- One of two end discs that carry three rollers round a peristaltic pump's shaft. Needed: 400 a year.
- Datum: the shaft's axis, and the end face of its 24 mm collar, against which the disc rests.
- Shaft seat: 20.04 mm across. On the front disc's side it is only 4 mm long.
- Roller pins: three, 7.03 mm across, 120° apart on a 30 mm radius. They reach 6 mm past the collar's face.
- Rollers: 24 mm across, ending 1 mm before the disc. Only they may squeeze the tube that lies over them.
- Housing: a round recess of 85 mm, its floor 7 mm from the collar's face.
- The tube presses on one roller with up to 400 N, shared by both discs. The shaft brings up to 6.1 N·m at 600 rpm, in both directions, 8 hours a day.
- A burst tube wets it with nutrient medium.

Shaft and pins arrive slightly oversize, so the disc can hold them by press fits alone, with no screws to work loose as the rotor reverses. I turn it from stainless 303 bar, which machines cleanly and stands the occasional spill, and ream the pin holes.

- **Bores:** 20 mm for the shaft, 0.04 mm tight, and three of 7 mm for the pins, 0.03 mm tight.
- **Diameter:** 80 mm. The rollers reach out to 30 + 12 = 42 mm, so the rim stays 2 mm below them and does not squeeze the tube. Outside the pin holes 6.5 mm of steel is left, and the housing is 2.5 mm away.
- **Thickness:** 6 mm, as far as the pins reach, so their ends finish flush. The housing's floor is 1 mm away. Each disc takes 200 N from a loaded pin. Chamfers leave at least 4.5 mm of contact: 200 / (7 × 4.5) = 6.3 MPa in the hole.
- **Rim:** chamfered by 1 mm.

The part in CadQuery (millimetres):

```python
"""Rotor disc. z = 0 is its plain face; the rear disc rests against the collar with its top face, at z = 6."""

from math import cos, radians, sin
import cadquery as cq

ROLLER_ORBIT = 30
DISC_D = 80
DISC_T = 6
DISC_BORE = 20
PIN_SEAT = 7
ROLLER_PINS = [(ROLLER_ORBIT * cos(radians(a)), ROLLER_ORBIT * sin(radians(a))) for a in (90, 210, 330)]
LEAD_IN = 0.5

disc = (
    cq.Workplane("XY")
    .circle(DISC_D / 2)
    .extrude(DISC_T)
    .faces("|Z")
    .edges()
    .chamfer(1)
)

# Through holes with chamfered mouths on the top face
disc = (
    disc.faces(">Z")
    .workplane()
    .cskHole(DISC_BORE, DISC_BORE + 2 * LEAD_IN, 90)
    .pushPoints(ROLLER_PINS)
    .cskHole(PIN_SEAT, PIN_SEAT + 2 * LEAD_IN, 90)
)

result = disc
```
